One of the drilled oil passages in a jack's iron base has to be shut at its outer end for good. It sees the full pressure, up to 74 MPa, with many cycles.

Depths are from the lower edge of the base's side. That side is left as cast, with 2 degrees of draft, so at the hole's axis, 11 mm up, its face lies 0.4 mm deep. The mouth is tapped M10 x 1 for 11.5 mm. The hole is 9 mm in diameter to a depth of 13 mm, where the drill's point narrows it to 7.5 mm; the edge of that smaller hole lies 13.45 mm deep. Nothing may stand out from the face. The oil in the passage must be free to flow past the plug's inner end, from 15 mm on. It is fitted with a key from outside and should come out again for cleaning. We need 2,000 a year.

At 74 MPa I don't want to rely on thread sealant or a soft washer, so the plug seals metal on metal. Its inner end is a 90 degree cone, from 8.5 down to 6 mm, that bears on the edge of the 7.5 mm hole. The edge beds into a narrow line, and tightening the thread closes it.

The oil pushes on 44 mm2, so 3.3 kN tries to drive the plug out. Ten millimetres of M10 x 1 thread hold that. I use 42CrMo4, harder than the iron, so that the seat forms in the base and the cone survives refitting.

The plug is 13.2 mm long. Seated, its outer end lies 1 mm deep, which is at least 0.4 mm below the cast face all round, and its tip ends 14.2 mm deep, short of the flow. A 5 mm hexagon socket, 4 mm deep, is broached over a drilled pilot hole. Cone and thread are turned in one chucking; if they ran out of line, the cone would touch on one side only. The surface is blackened.

CAD program (OpenSCAD, mm):

```openscad
// Gallery plug. Its outer end is at z = 0, which lies 1 mm deep in the base when seated; z runs inward.

$fn = 96;
eps = 0.01;

POINT = tan(31);                        // a 118 degree drill's point, for each mm of radius
VALVE_THREAD = [10, 1];
PLUG = [10, 8.5, 6, 13.2];              // thread's length, neck, tip, whole length
PLUG_KEY = [5, 4, 5.5];
BREAK = 0.5;

d = VALVE_THREAD[0];
threaded = PLUG[0];
neck = PLUG[1];
tip = PLUG[2];
length = PLUG[3];
key = PLUG_KEY[0];
deep = PLUG_KEY[1];
pilot = PLUG_KEY[2];

// Revolves a closed list of [diameter, z] about the z axis.
module revolved(profile) {
    rotate_extrude()
        polygon([for (p = profile) [p[0] / 2, p[1]]]);
}

// A drilled hole along z that ends in the drill's point.
module blind(d, depth) {
    revolved([[0, -2], [d, -2], [d, depth], [0, depth + POINT * d / 2]]);
}

module plug() {
    revolved([
        [0, 0],
        [d - 2 * BREAK, 0],
        [d, BREAK],
        [d, threaded],
        [neck, threaded + (d - neck) / 2],
        [neck, length - (neck - tip) / 2],
        [tip, length],
        [0, length],
    ]);
}

module hexagon() {
    translate([0, 0, -eps])
        cylinder(d = key / cos(30), h = deep + eps, $fn = 6);
}

difference() {
    plug();
    // half a facet's turn keeps the hole's corners off the hexagon's flats
    rotate([0, 0, 180 / $fn])
        blind(key, pilot);
    hexagon();
}
```
